Background: a prosthetic foot hangs from the leg by a male pyramid, held by four set screws. Heights are from the plane the pyramid rises from.

- Receiver: four M8 set screws at right angles. It expects 12 mm of height, flats leaning 10 degrees and 16.2 mm apart at the neck, and nothing over 22 mm across above the plane.
- The receiver also slides on a sphere of 25 mm radius, centred 22.1 mm below the plane; nothing at the plane may stand out of it.
- Aluminium block below: a round recess 23 mm across with its floor at -2 mm, then a 16 mm square pocket with 3 mm corner radii, 7.5 mm deep, its mouth chamfered 0.5 mm.
- An M10 screw comes up from below, ending at -0.5 mm, and pulls with 20 kN.
- The leg twists it with 50 N m.
- Worn in rain; 1,500 a year.

Set screws would dent soft metal, and rain rules out plain steel, so this is 420 stainless hardened to 33 HRC. The head is turned, the spigot milled and tapped, and the flats are contoured two at a time.

The cone is nearly straight, 19.6 mm across at the top. Each flat runs out with a 3 mm radius at both ends and leaves a full round rim above. The flats lean outwards towards the top, so the set screws draw the receiver down. A 22.8 mm collar, 2 mm thick, fills the recess and stays about 0.1 mm inside the receiver's sphere.

Twist goes through a square spigot, 15.9 mm across and 7 mm long, with a 0.5 mm radius at its root. It stops 0.5 mm short of the pocket's floor, so the screw seats the collar. The thread is tapped 10.8 mm from below and engages 8.5 mm. The drilled hole leaves 3.85 mm of wall at the neck.

The part in build123d (millimetres):

```python
"""Pyramid."""

import functools
import math
from build123d import *

PYRAMID_H = 12
HEAD_D, NECK_D = 19.6, 19.2  # the turned cone, nearly straight
HEAD_EDGE_R, NECK_R = 1, 1.2
FLATS_W = 16.2  # across the four flats for the receiver's M8 set screws, at the neck
FLAT_LEAN = 10
FLAT_R = 3  # a flat runs out with this radius at both ends: into the collar, and under the full round rim
FLAT_TOP = 8.5  # where the upper run-out begins
COLLAR_D = 22.8
COLLAR_T = 2
KEY_W, KEY_R = 16, 3  # the pocket in the adapter
KEY_PLAY = 0.1  # comes off the spigot
KEY_L = 7
KEY_ROOT_R = 0.5
SCREW_D = 10
SCREW_PITCH = 1.5
SCREW_TAPPED, SCREW_DRILLED = 10.8, 13.1  # the screw ends in the collar, and the head stays solid between the set screws
LEAD_IN = 0.3
EDGE = 0.5
DRILL_ANGLE = 140
KEY_END = -COLLAR_T - KEY_L


def blind_thread(d, pitch, tapped, drilled):
    """Half the section of a blind tapped hole as (radius, z), from its mouth at z = 0 down to the drill's point."""
    core = (d - pitch) / 2
    point = core / math.tan(math.radians(DRILL_ANGLE / 2))
    with BuildSketch() as half:
        Polygon((0, 0), (0, -drilled - point), (core, -drilled), (core, -tapped), (d / 2, -tapped), (d / 2, 0), align=None)
    return half.sketch


def key_outline(play=0):
    with BuildSketch() as square:
        RectangleRounded(KEY_W - play, KEY_W - play, KEY_R)
    return square.sketch


def pyramid_section():
    """Half of the turned pyramid as (radius, z), with z = 0 on top of the collar."""
    with BuildSketch() as half:
        Polygon((0, -COLLAR_T), (COLLAR_D / 2 - LEAD_IN, -COLLAR_T), (COLLAR_D / 2, LEAD_IN - COLLAR_T), (COLLAR_D / 2, 0),
                (NECK_D / 2, 0), (HEAD_D / 2, PYRAMID_H), (0, PYRAMID_H), align=None)
        fillet(half.vertices().sort_by_distance((NECK_D / 2, 0))[0], NECK_R)
        fillet(half.vertices().sort_by_distance((HEAD_D / 2, PYRAMID_H))[0], HEAD_EDGE_R)
    return half.sketch


def pyramid_flat_cut():
    """What the cutter takes away to leave one D-shaped flat with its two run-outs."""
    lean = math.radians(FLAT_LEAN)
    over = FLAT_TOP + FLAT_R * (1 - math.sin(lean))
    root = FLATS_W / 2 + FLAT_R * (1 - math.tan(lean) - 1 / math.cos(lean))
    with BuildSketch() as cut:
        Polygon((root, 0), (COLLAR_D, 0), (COLLAR_D, over), (root + over * math.tan(lean), over), align=None)
        fillet(cut.vertices().sort_by(Axis.X)[:2], FLAT_R)
    return cut.sketch


@functools.cache
def make_pyramid():
    with BuildPart() as pyramid:
        revolve(Plane.XZ * pyramid_section(), axis=Axis.Z)
        for side in range(4):
            extrude(Rot(0, 0, 90 * side) * (Plane.XZ * pyramid_flat_cut()), amount=COLLAR_D, both=True, mode=Mode.SUBTRACT)
        # Square spigot, with a radius at its root and a blind M10 thread
        extrude(Plane.XY.offset(KEY_END) * key_outline(KEY_PLAY), amount=KEY_L)
        end, under_collar = pyramid.faces().filter_by(Plane.XY).sort_by(Axis.Z)[:2]
        fillet(under_collar.inner_wires()[0].edges(), KEY_ROOT_R)
        chamfer(end.edges(), EDGE)
        mouth = Pos(0, 0, KEY_END) * Rot(180, 0, 0)
        revolve(mouth * (Plane.XZ * blind_thread(SCREW_D, SCREW_PITCH, SCREW_TAPPED, SCREW_DRILLED)), axis=Axis.Z, mode=Mode.SUBTRACT)
    return pyramid.part


result = make_pyramid()
```
